This is one side of a gripper's finger module. Coordinates are (x outward, z up) from the hand's centreline at its coupling face. It centres on a 6 mm tilt sleeve at (18, -40). Screws of 2 to 2.2 mm join it to a hinge block at (14.5, -56.5) and (19.5, -59), a servo deck at x 45.3, z -44.4, -83 and -117.6, a cross bar at (19.6, -97) and (24.6, -97), and a tie rod at (27.5, -113). Outside, a circuit board stands 4 mm off at (35, -52), (55, -62), (55, -105) and (35, -116.5), and cover standoffs at (55, -54.5) and (55, -114). Servos pass 0.75 mm inside. The cover stops against the edge x 72 at z -59 and -121. Leads cross at x 29.5, z -67 and -76. A bracket puts 250 N on the cross bar's screws. Ten yearly.

Everything here lies in one plane, so a flat plate cut by laser does it, in 2 mm aluminium 5052-H32, anodised. At the cross bar's screws, 250 N give 125 / (2.2 x 2) = 28 MPa of bearing stress, which is low for this alloy.

The thickness also gives the circuit board's M2 screws five turns of thread, so no nuts are needed. Countersinks face both ways. Those for deck and hinge block are outside, so that their screw heads lie flush. Those for the standoffs are inside, because the servos leave only 0.75 mm. Each is about 1 mm deep and leaves about 1 mm of straight hole.

A 6.2 mm hole fits over the tilt sleeve. Three windows take out about 6 g, and the one nearest the body lets both leads through. The outer edge runs straight at x 72, where the cover stops.

CAD program (build123d, mm):

```python
"""Board plate. It lies flat: its y is the hand's z, and its outer face is at z = 0."""

from types import SimpleNamespace as Sizes
from build123d import *

PIVOT = (18, -40)  # x, z of the tilt axis
CLEAR_D = 2.4
SINK_D = 4.4
M2 = 2
PLATE_T = 2
PLATE_EDGE = [(12.5, -34.5), (23.5, -34.5), (35.5, -42), (50, -41.5), (72, -55), (72, -130.5), (56, -130.5), (50, -121), (34, -121), (23.5, -117), (23.5, -104),
              (16.5, -101.5), (16.5, -92.5), (25, -89), (25, -66), (10.5, -60)]
BOARD_PLATE_WINDOWS = [[(28, -57), (41, -57), (41, -110), (28, -87)], [(46, -67), (67, -67), (67, -78), (46, -78)], [(50, -82), (67, -82), (67, -99), (46, -99), (46, -88)]]
HINGE_SCREWS = [(14.5, -56.5), (19.5, -59)]
HINGE_SLEEVE_D = 6
BAR_SCREWS = [(19.6, -97), (24.6, -97)]
TIE_AT = (27.5, -113)
DECK_SCREWS = [(45.3, -44.4), (45.3, -83), (45.3, -117.6)]
COVER_SCREWS = [(55, -54.5), (55, -114)]
STANDOFF_SINK_D = 4.5
CONTROLLER_SCREWS = [(35, -52), (55, -62), (55, -105), (35, -116.5)]
Z = Vector(0, 0, 1)
UP = (Align.CENTER, Align.CENTER, Align.MIN)
CUT = Mode.SUBTRACT


def facing(at, way):
    """A place at a point, with its z along a way."""
    return Location(Plane(at, z_dir=way))


def boss(at, way, d, length, mode=Mode.ADD):
    with Locations(facing(at, way)):
        Cylinder(d / 2, length, align=UP, mode=mode)


def hole(at, way, d, depth, sink=0):
    """A hole from a point along a way, with a 90 degree countersink of diameter sink."""
    boss(at, way, d, depth, CUT)
    if sink:
        with Locations(facing(at, way)):
            Cone(sink / 2, d / 2, (sink - d) / 2, align=UP, mode=CUT)


def outline(corners, r=0):
    """A polygon with rounded corners."""
    turn = sum(a[0] * b[1] - b[0] * a[1] for a, b in zip(corners, corners[1:] + corners[:1]))
    with BuildSketch() as shape:
        Polygon(*(corners if turn > 0 else corners[::-1]), align=None)
        if r:
            fillet(shape.vertices(), r)
    return shape.sketch


def plate_outline(windows):
    with BuildSketch() as plate:
        add(outline(PLATE_EDGE, 2.5))
        for window in windows:
            add(outline(window, 1.5), mode=CUT)
        with Locations(PIVOT):
            Circle(HINGE_SLEEVE_D / 2 + 0.1, mode=CUT)
    return plate.sketch


def board_plate_outline():
    return plate_outline(BOARD_PLATE_WINDOWS)


BOARD_PLATE_HOLES = Sizes(sunk=HINGE_SCREWS + DECK_SCREWS, plain=[TIE_AT] + BAR_SCREWS, tapped=CONTROLLER_SCREWS, inside=COVER_SCREWS)
shape = board_plate_outline()
holes = BOARD_PLATE_HOLES
outer = 0

with BuildPart() as plate:
    extrude(shape, PLATE_T)
    for at in holes.sunk:
        hole((*at, outer), -Z if outer else Z, CLEAR_D, PLATE_T, sink=SINK_D)
    for at in holes.inside:
        hole((*at, PLATE_T - outer), Z if outer else -Z, CLEAR_D, PLATE_T, sink=STANDOFF_SINK_D)
    for at in holes.plain:
        hole((*at, 0), Z, CLEAR_D, PLATE_T)
    for at in holes.tapped:
        hole((*at, 0), Z, M2, PLATE_T)

result = plate.part
```
